This plate joins a track's hub drive to its steering pivot. Datum: the hub's axis and the plate's outer face.

- Hub spindle, on the outer face, with the 5 mm flange of its end shield between: eight M12 screws on a 182 mm circle, the first 22.5° from vertical. The shield's bore is 152.
- Through that bore: two M25 x 1.5 connectors, 45 up and 50 to each side, and two M12 x 1.5 glands, 23 up and 63 to each side.
- A 40 mm stop stud, 160 below the axis.
- On the back: two lugs, 110 wide and 20 thick, centred 117 above and 176 below. A steering arm, 101 below, reaches 125 to one side, left or right by corner.

The kingpin's axis is 65 mm inboard of the face, the track's middle 85 outboard. A hard bump puts 25.6 kN up through the track, and the lower lug carries it. The track frame swings 3 mm in front of the face; the flange of its bronze bush, 230 across, runs 0.2 mm from the face and takes side thrust on it. 48 a year, in sand.

A flat plate does this job: lugs and arm weld to its back, the spindle screws to its front, and the 3 mm gap leaves no room for a raised rim. I cut it from 15 mm S355 by laser.

The worst place is just above the lower lug. The bump gives 25.6 kN x 57.5 mm there, less 13.1 kN x 10 mm from the kingpin's side force: 1.34 kN m. Across the stud's hole about 148 mm of width remains, so bending gives about 240 MPa and the upward push another 12, below the yield of 355.

The outline is symmetric and 250 mm wide, so the steering arm finds its full seat on either side and one plate fits all four corners. It narrows to 140 at the bottom, with 25 mm of steel left under the stud's hole.

Connectors and glands screw straight into the plate from behind, so no nut is needed inside the spindle, out of reach. The steel between the two threads is 7 mm. They are cut after welding, to keep them true. The connectors' holes reach 3.8 mm under the shield's flange, so their threads must end inside the plate.

Welding pulls the plate, and the track frame's bush has only 0.2 mm to spare. So after welding the face is skimmed flat over a 235 mm circle about the hub's axis, and left unpainted there.

CAD program (build123d, mm):

```python
"""Knuckle plate. x up from the hub's axis, z outward from the middle of the thickness; the outer face is at z = 7.5."""

import math
from build123d import *

CLEAR = {3: 3.4, 4: 4.5, 5: 5.5, 6: 6.6, 8: 9, 10: 11, 12: 13.5, 16: 16.5}  # clearance holes
HUB_Z = 710
STOP_R = 160
STOP_D = 40
LEAD_HOLES, SOCKET_D = [(45, -50), (45, 50)], 25
COOLANT_HOLES = [(23, -63), (23, 63)]
GLAND_D = 12
BOSS_Z = (548, 812)
LUG_T, KNUCKLE_T, KNUCKLE_HALF = 20, 15, 125
LUG_Z = (BOSS_Z[0] - 4 - LUG_T / 2, BOSS_Z[1] + 4.8 + LUG_T / 2)


def circle_of(count, diameter, start=0):
    return [(diameter / 2 * math.cos(a), diameter / 2 * math.sin(a)) for a in (math.radians(start + 360 * k / count) for k in range(count))]


SPINDLE_SCREWS = circle_of(8, 182, 22.5)


def figure(corners, mode=Mode.ADD):
    """A closed outline in the open sketch; a corner (x, y, r) is rounded."""
    face = Face(Wire.make_polygon([c[:2] for c in corners]))
    for x, y, r in (c for c in corners if len(c) > 2):
        face = face.fillet_2d(r, [face.vertices().sort_by_distance((x, y, 0))[0]])
    add(face if face.normal_at().Z > 0 else -face, mode=mode)


def rounds(d, spots, mode=Mode.SUBTRACT):
    """Circles in the open sketch."""
    with Locations(*spots):
        Circle(d / 2, mode=mode)


with BuildPart() as plate:
    with BuildSketch():
        low, high = -STOP_R - STOP_D - 5, LUG_Z[1] + LUG_T / 2 - HUB_Z + 8
        figure([(low, -70, 20), (-112, -KNUCKLE_HALF, 10), (60, -KNUCKLE_HALF, 60), (high, -60, 20), (high, 60, 20), (60, KNUCKLE_HALF, 60), (-112, KNUCKLE_HALF, 10), (low, 70, 20)])
        rounds(CLEAR[12], SPINDLE_SCREWS)
        rounds(SOCKET_D, LEAD_HOLES)
        rounds(GLAND_D, COOLANT_HOLES)
        rounds(STOP_D + 0.2, [(-STOP_R, 0)])
    extrude(amount=KNUCKLE_T / 2, both=True)

result = plate.part
```
